- All five keys of a child's wrist remote, in one piece.
- Datum: the centre of the board's upper face. The board is 58.6 mm across, with contact pads at (0, 10), (0, −4), (0, −17.5) and (±20, 6.5).
- Each pad is bridged by a bought conductive pill, 4 × 0.5 mm, which rests 0.8 mm above it.
- The case's deck begins 5.2 mm above the board, and the face ends at 8.35 mm. Their five openings are supplied as outlines; the largest is 24.6 mm wide.
- Case pegs of 1.5 mm at (±14.5, −10.5) and (0, 18.5) have shoulders 1.0 mm above the board.
- Screw bosses of 4.4 mm at (±21, −13) and (±8.5, 24); emitter pins at (0, 23.5).
- Sticky fingers, light presses, many thousands of them.
- 200,000 a year.

Silicone can be key, spring and dust seal at once, so no separate springs or caps are needed. The mat is pressed in one shot, with the five pills laid in the mould and cured onto the keys.

The sheet is 1.0 mm thick, to be held under the pegs' shoulders. Its 1.3 mm holes grip the 1.5 mm pegs, and larger ones clear the bosses and the emitter's pins.

Round each key the sheet rises 0.8 mm over a run of 1.6 mm as a web 0.5 mm thick. The key folds on this web and springs back; its force is to be tested. The keys keep 0.3 mm from the openings and stand 10.5 mm above the board, 2.15 over the face, so they remain proud after 0.8 mm of travel.

Solid keys would be heavy and slow to cure. They are hollowed to 1.5 mm walls and a 2 mm roof, with a 4.6 mm rib over each pill. Channels 0.3 mm deep underneath let the air escape.

CAD program (FreeCAD, mm):

```python
"""Key mat. Each key folds on a thin web. Its conductive pill is laid into the mould, and cured onto the key's post."""

import math

import FreeCAD as App
import Part
from FreeCAD import Vector

DRAFT = 1.0
CORE_DRAFT = 0.6
BOSS_D = 4.4
BOARD_T = 1.2
KEY_UP = [(0, 15), (8, 15, 2.5), (11, 5, 1.5), (0, 5)]
KEY_CENTRE = [(0, 1.3), (12, 1.3, 2), (12, -9.2, 2), (0, -9.2)]
KEY_DOWN = [(0, -13.2), (11, -13.2, 1.5), (7.4, -22.3, 2.5), (0, -22.3)]
KEY_SIDE = [(11.5, 16.2, 1.5), (20, 19, 2), (25.3, 8.8, 25), (26.4, -3.3, 2), (17.6, -5.4, 1.5), (16, 5.5, 25)]
KEY_PADS = [(0, 10), (0, -4), (0, -17.5), (-20, 6.5), (20, 6.5)]
KEY_TOP = 17.3
MAT_T = 1
KEY_TRAVEL = 0.8
WEB_RISE, WEB_RUN, WEB_T = 0.8, 1.6, 0.5  # the shallow web that each key folds on
WEB_UNDER = (-0.8, 1.4)  # its underside runs from within the key's edge to so far outside it
AIR_CHANNEL = (1.5, 0.3)  # width and depth, in the mat's underside
KEY_WALL, KEY_ROOF, KEY_RIB, PILL_D, PILL_T = 1.5, 2, 4.6, 4, 0.5
MAT_PEGS, MAT_PEG_D = [(-14.5, -10.5), (14.5, -10.5), (0, 18.5)], 1.5  # the mat is pushed onto them, and they locate the board
REMOTE_BOARD_R, REMOTE_BOARD_Z = 29.3, 5.6
REMOTE_SCREWS = [(-21, -13), (21, -13), (-8.5, 24), (8.5, 24)]
EMITTER_PINS = 23.5


def shape(corners, z, grow=0):
    """A wire at height z through corners (x, y) or (x, y, radius), grown all round by so much."""
    area = sum(a[0] * b[1] - b[0] * a[1] for a, b in zip(corners, corners[1:] + corners[:1]))
    corners = corners if area > 0 else corners[::-1]
    points = [Vector(c[0], c[1], z) for c in corners]
    bends = []  # the start, middle and end of each rounded corner, or the one point of a sharp one
    for k, corner in enumerate(corners):
        into = (points[k] - points[k - 1]).normalize()
        out = (points[(k + 1) % len(points)] - points[k]).normalize()
        at = points[k] + (into + out).cross(Vector(0, 0, 1)) * (grow / (1 + into.dot(out)))
        radius = corner[2] + grow * math.copysign(1, into.cross(out).z) if len(corner) > 2 else 0
        if radius > 0.1:
            half = into.getAngle(out) / 2
            reach = radius * math.tan(half)
            inward = (out - into).normalize()
            middle = at + inward * (radius / math.cos(half) - radius)
            bends.append([at - into * reach, middle, at + out * reach])
        else:
            bends.append([at])
    edges = []
    for bend, following in zip(bends, bends[1:] + bends[:1]):
        if len(bend) == 3:
            edges.append(Part.Arc(*bend).toShape())
        edges.append(Part.LineSegment(bend[-1], following[0]).toShape())
    return Part.Wire(edges)


def flipped(corners):
    return [(-c[0], *c[1:]) for c in corners]


def twin(corners):
    """The corners of an outline that is symmetric about X = 0, from those of its right half."""
    right = [c for c in corners if c[0]]
    return right + flipped(right)[::-1]


def oblong(x0, x1, y0, y1):
    return [(x0, y0), (x1, y0), (x1, y1), (x0, y1)]


def centred(size, at=(0, 0)):
    return oblong(at[0] - size[0] / 2, at[0] + size[0] / 2, at[1] - size[1] / 2, at[1] + size[1] / 2)


def slab(corners, z0, z1, draft=DRAFT, grow=0):
    """An outline drawn from z0 to z1; it narrows on the way by the draft, or widens if that is negative."""
    inset = (z1 - z0) * math.tan(math.radians(draft))
    return Part.makeLoft([shape(corners, z0, grow), shape(corners, z1, grow - inset)], True, True)


def pad(corners, z0, z1, radius, draft=DRAFT):
    """A slab with its top edges rounded."""
    solid = slab(corners, z0, z1, draft)
    return solid.makeFillet(radius, [e for e in solid.Edges if e.BoundBox.ZMin > z1 - 0.01])


def keys():
    return [twin(KEY_UP), twin(KEY_CENTRE), twin(KEY_DOWN), flipped(KEY_SIDE), KEY_SIDE]


def web_z(out, depth):
    """The height so far outside a key's edge, and so deep under its web's upper face."""
    return MAT_T + WEB_RISE * (1 - out / WEB_RUN) - depth * math.hypot(1, WEB_RISE / WEB_RUN)


def key_skirts(inner, outer, depth=0):
    """What lies under each key: straight up from the board, then narrowing along the web."""
    levels = [(0, outer), (web_z(outer, depth), outer), (web_z(inner, depth), inner)]
    return [Part.makeLoft([shape(key, z, out) for z, out in levels], True, True) for key in keys()]


def key_hollows():
    """Each key is cored out on both sides of the rib that carries its pill."""
    ribs = [centred((20, KEY_RIB) if x else (KEY_RIB, 20), (x, y)) for x, y in KEY_PADS]
    z0, z1 = web_z(WEB_UNDER[0], WEB_T), KEY_TOP - REMOTE_BOARD_Z - BOARD_T - KEY_ROOF
    hollows = []
    for key, rib in zip(keys(), ribs):
        core = slab(key, z0, z1, CORE_DRAFT, -KEY_WALL)
        hollows.extend(core.cut(slab(rib, z0, z1, -CORE_DRAFT)).Solids)
    return hollows


def air_channels():
    """They join the rooms under the five keys, and lead out to the mat's rim."""
    half, depth = AIR_CHANNEL[0] / 2, AIR_CHANNEL[1]
    (_, y), (x, _) = KEY_PADS[0], KEY_PADS[-1]
    return [slab(oblong(-x, x, y - half, y + half), 0, depth), slab(oblong(-half, half, -REMOTE_BOARD_R - 1, y), 0, depth)]


top = KEY_TOP - REMOTE_BOARD_Z - BOARD_T

holes = [Part.makeCylinder(BOSS_D / 2 + 0.2, MAT_T, Vector(x, y, 0)) for x, y in REMOTE_SCREWS]
holes += [Part.makeCylinder(MAT_PEG_D / 2 - 0.1, MAT_T, Vector(x, y, 0)) for x, y in MAT_PEGS]
slot = Part.makeBox(3, 3, MAT_T, Vector(-1.5, EMITTER_PINS - 1.5, 0))
slot = slot.fuse([Part.makeCylinder(1.5, MAT_T, Vector(x, EMITTER_PINS, 0)) for x in (-1.5, 1.5)]).removeSplitter()
mat = Part.makeCylinder(REMOTE_BOARD_R, MAT_T).cut(holes + [slot])

mat = mat.fuse(key_skirts(0, WEB_RUN)).removeSplitter()
mat = mat.fuse([pad(key, MAT_T + WEB_RISE, top, 0.7, CORE_DRAFT) for key in keys()]).removeSplitter()
mat = mat.cut(key_skirts(*WEB_UNDER, WEB_T))
mat = mat.cut(key_hollows())
mat = mat.cut(air_channels())

pill_z = KEY_TRAVEL + PILL_T
pills = [Part.makeCylinder(PILL_D / 2, MAT_T + WEB_RISE - pill_z, Vector(x, y, pill_z)) for x, y in KEY_PADS]
result = mat.fuse(pills).removeSplitter()
Part.show(result)
```
